Over each track of a sprayer robot the 3 mm floor reaches 155 mm past the undercarriage frame, whose outer face is 128 mm from the machine's middle and whose top edge is rounded to 8 mm. This part is welded under that overhang, stiffens it and holds the side panel's foot. The panel's inner face is 283 mm out, and its four M8 bolts come from outside, 20 mm above the floor's underside, at 24 and 59 mm either side of the part's middle, with no room for a spanner behind; the floor's edge is cut away there over 202 mm. The track's tread runs 32 mm below the floor, a trellis post may push the panel in with 500 N, a foot may press the edge down with 300 N, and 120 are needed yearly.

A plate under the floor with one edge turned up does both jobs. It is 4 mm S235, 198 mm wide to fit the gap in the floor's edge, laser-cut and folded once. Lying flat under the floor, it leaves 28 mm over the tread.

The foot's 300 N acts 147 mm from the inner end: 44 N·m over 528 mm³, or 84 MPa if this plate carried it all. From there to the frame's flat top, 14 mm further in, the floor carries it alone: 300 N at 161 mm is 48 N·m, which over 297 mm³ for the same width of 3 mm sheet gives 163 MPa. That is the highest stress, and the floor's S235 yields at 235 MPa. The post's 500 N bends the upturned edge over 20 mm, which gives 19 MPa.

The edge rises 32 mm above the floor's underside and has four 10.5 mm holes for self-clinching M8 nuts, so the panel bolts need no second spanner. The inner end stops 6 mm short of the frame, so the body can be set down without touching it, and its corners are rounded.

The model, in FreeCAD:

```python
"""Outrigger."""

import math
import FreeCAD as App
import Part
from FreeCAD import Vector

CLINCH = {6: (8.7, 0.9, 11, 4), 8: (10.5, 1.4, 12.7, 5.5), 10: (14, 2.2, 17.4, 7.5)}  # self-clinching nuts: hole, shank, body, height
FRAME_T = 4
FRAME_Y = 128
FRAME_TOP = 322
BODY_Y = 283
OUTRIGGER_X, OUTRIGGER_BOLTS = (-40, 158), [(x, 342) for x in (0, 35, 83, 118)]
SILL_Z = 354
EX, EY = Vector(1, 0, 0), Vector(0, 1, 0)


def make_outrigger():
    """Stiffens the floor over the track; x is 0 at its middle, y at the machine's, and the floor's underside is at z = 322."""
    t, half = FRAME_T, (OUTRIGGER_X[1] - OUTRIGGER_X[0]) / 2
    front = FRAME_Y + 6
    hinge_y, hinge_z = BODY_Y - 2 * t, FRAME_TOP + t

    def point(y, z):
        return Vector(-half, y, z)

    def bend(radius):
        """The quarter arc from the plate up to the leg."""
        d = radius * math.sqrt(0.5)
        return Part.Arc(
            point(hinge_y, hinge_z - radius),
            point(hinge_y + d, hinge_z - d),
            point(hinge_y + radius, hinge_z),
        ).toShape()

    # The plate, the bend of inner radius t and the flat leg after it, seen from the side
    profile = Part.Wire([
        Part.LineSegment(point(front, FRAME_TOP - t), point(hinge_y, FRAME_TOP - t)).toShape(),
        bend(2 * t),
        Part.LineSegment(point(BODY_Y, hinge_z), point(BODY_Y, SILL_Z)).toShape(),
        Part.LineSegment(point(BODY_Y, SILL_Z), point(BODY_Y - t, SILL_Z)).toShape(),
        Part.LineSegment(point(BODY_Y - t, SILL_Z), point(BODY_Y - t, hinge_z)).toShape(),
        bend(t),
        Part.LineSegment(point(hinge_y, FRAME_TOP), point(front, FRAME_TOP)).toShape(),
        Part.LineSegment(point(front, FRAME_TOP), point(front, FRAME_TOP - t)).toShape(),
    ])
    outrigger = Part.Face(profile).extrude(EX * (2 * half))

    # Round the plate's front corners and the leg's top corners
    side_edges = [e for e in outrigger.Edges if abs(abs(e.CenterOfMass.x) - half) < 1e-4]
    outrigger = outrigger.makeFillet(10, [e for e in side_edges if abs(e.CenterOfMass.y - front) < 1e-4])
    side_edges = [e for e in outrigger.Edges if abs(abs(e.CenterOfMass.x) - half) < 1e-4]
    outrigger = outrigger.makeFillet(3, [e for e in side_edges if abs(e.CenterOfMass.z - SILL_Z) < 1e-4])

    for x, z in OUTRIGGER_BOLTS:
        start = Vector(x - sum(OUTRIGGER_X) / 2, BODY_Y + 1, z)
        outrigger = outrigger.cut(Part.makeCylinder(CLINCH[8][0] / 2, t + 2, start, -EY))
    return outrigger.removeSplitter()


result = make_outrigger()
Part.show(result)
```
